Twenty small posts a year must tie the thigh plates of a walking robot to its hip plates, holding each pair of 1.5 mm plates 8.5 mm apart. Both plates have reamed 3.5 mm holes, and at the hip's peak torque each post passes 92 N sideways from one plate to the other without slipping; a gear set 8.3 mm long also runs between the plates and needs 0.2 mm of end play. A plastic sleeve of 4.5 mm bore and 8.4 mm length is pushed over each post for cables to lie on, and the plates must come off again for service.

Sideways force without slip means a close fit, so each end has a 3.48 mm pilot for the reamed 3.5 mm holes. The pilots are 1.3 mm long, shorter than the plate, so that a screw head clamps the plate and not the post.

The shoulders are 8.5 mm apart and set the gears' end play directly. That rules out a plastic post, which would creep under the screws.

The post is tapped M2.5 right through, for a screw from each end. Tightened to 0.35 N m, a screw pulls about 700 N on a shoulder of 6.4 mm²: 110 N/mm². The pilot's wall round the thread is only 0.5 mm, and 92 N shears it with 20 N/mm². For these stresses in so small a section I turn it from 7075-T6.

The body is 4.52 mm, so the sleeve holds by a light press. The sleeve is 0.1 mm shorter than the body and is never squeezed.

CAD program (build123d, mm):

```python
"""Hip post. Tapped through. Its pilots sit in reamed holes of thigh plate and hip plate and take the hip's torque, 92 N at its peak, without friction;
its shoulders set the step gears' end play. Its screws are tightened to 0.35 N m, which loads the shoulders with 110 N/mm2."""

import math
from build123d import *

SHEET = 1.5
M25 = 2.5
PRESS = 0.02
SLIP = 0.02
HIP_HORN_FACE = 19.5
THIGH_U = 9.5
PILOT_L = 1.3
HIP_SPACER_L = HIP_HORN_FACE - THIGH_U - SHEET
HIP_POST_D = 4.5
HIP_PILOT_D = 3.5


def chained(corners):
    """A face from corners (start, middle, end) that are arcs or points, joined by straight lines."""
    edges = []
    for (start, middle, end), following in zip(corners, corners[1:] + corners[:1]):
        if (start - end).length > 1e-6:
            edges.append(Edge.make_three_point_arc(start, middle, end))
        if (end - following[0]).length > 1e-6:
            edges.append(Edge.make_line(end, following[0]))
    face = Face(Wire(edges))
    return face if face.normal_at().Z > 0 else -face


def rounded(*points):
    """A polygon through (x, y) or (x, y, corner radius)."""
    corners = []
    for before, here, after in zip(points[-1:] + points[:-1], points, points[1:] + points[:1]):
        p, r = Vector(*here[:2]), here[2] if len(here) > 2 else 0
        a, b = (Vector(*before[:2]) - p).normalized(), (Vector(*after[:2]) - p).normalized()
        half = math.acos(a.dot(b)) / 2
        corners.append((p + a * (r / math.tan(half)), p + (a + b).normalized() * (r / math.sin(half) - r), p + b * (r / math.tan(half))))
    return chained(corners)


def step(d, start, end, first=0.0, last=0.0):
    """One diameter of a turned profile, with a chamfer at either end."""
    return ([(d - 2 * first, start)] if first else []) + [(d, start + first), (d, end - last)] + ([(d - 2 * last, end)] if last else [])


def bored(outside, bore, lead_in=0.0):
    """The half section round a bore, which has its lead-in at the upper end."""
    low, high = outside[0][1], outside[-1][1]
    return [(bore, low), *outside, *([(bore + 2 * lead_in, high)] if lead_in else []), (bore, high - lead_in)]


HIP_POST = (step(HIP_PILOT_D - SLIP, -PILOT_L, 0, 0.2) + step(HIP_POST_D + PRESS, 0, HIP_SPACER_L)
            + step(HIP_PILOT_D - SLIP, HIP_SPACER_L, HIP_SPACER_L + PILOT_L, 0, 0.2))
profile = bored(HIP_POST, M25)

with BuildPart() as piece:
    revolve(Plane.XZ * rounded(*[(d / 2, z) for d, z in profile]), Axis.Z)

result = piece.part
```
